A robot's wheel slides up and down on a pair of rods that hang from an aluminium fork crown. Each rod enters a 16 mm seat, 12 mm deep, in the crown's underside, under a countersunk 9 mm hole for an M8 screw. A plain bush, 16 mm in bore and 70 mm long with PTFE liners, runs on it; at rest the bush's lower end is 119 mm below the crown, and it moves 25 mm up and 15 mm down before meeting a 3 mm rubber washer on a 28 mm steel end washer with a 9 mm hole. A hard drop bends the rod with an estimated 75 N m, in road grit and water, and 800 rods are needed a year.

The length adds up from the seat: 12 in the crown, 119 to the bush, 15 of travel and 3 of rubber make 149 mm.

Hard-chromed h6 shafting arrives with the surface that the PTFE liners need and that resists grit and rust. Only the ends are worked: faced, chamfered by 0.8 mm to lead into bush and seat, and tapped M8, 15 mm deep. The same thread at both ends means the rod cannot be fitted the wrong way round.

The upper thread's hole reaches just below the crown, so the weakest section is a 16 mm rod with an 8 mm hole. Its modulus is 377 mm³, and 75 N m gives 199 MPa, which hardened shaft steel bears.

CAD program (CadQuery, mm):

```python
"""Guide rod, standing on its lower end at z = 0. ROD_Z and CROWN_Z are the heights of that end and of the crown's underside above the ground."""

import cadquery as cq

ROD_D = 16
ROD_Z = 93
ROD_SEAT = 12
CROWN_Z = 230
ROD_L = CROWN_Z + ROD_SEAT - ROD_Z
PITCH = {3: 0.5, 4: 0.7, 5: 0.8, 6: 1, 8: 1.25}
ROD_THREAD = (8, 15)


def tapped_depth(d, length):
    """Of the core hole, to the drill's point."""
    return length + 3.5 * PITCH[d] + 0.3 * d


def blind_thread(d, length):
    """A tapped hole from z = 0 upward, with its core hole."""
    core, tip = round(d - PITCH[d] + 0.001, 1) / 2, tapped_depth(d, length)
    return (
        cq.Workplane("XZ")
        .polyline([(0, 0), (d / 2, 0), (d / 2, length), (core, length), (core, tip - 0.6 * core), (0, tip)])
        .close()
        .revolve(360, (0, 0), (0, 1))
    )


hole = blind_thread(*ROD_THREAD)

rod = (
    cq.Workplane("XY")
    .circle((ROD_D - 0.02) / 2)
    .extrude(ROD_L)
    .edges("%CIRCLE")
    .chamfer(0.8)
    .cut(hole)
    .cut(hole.rotate((0, 0, 0), (1, 0, 0), 180).translate((0, 0, ROD_L)))
)

result = rod
```
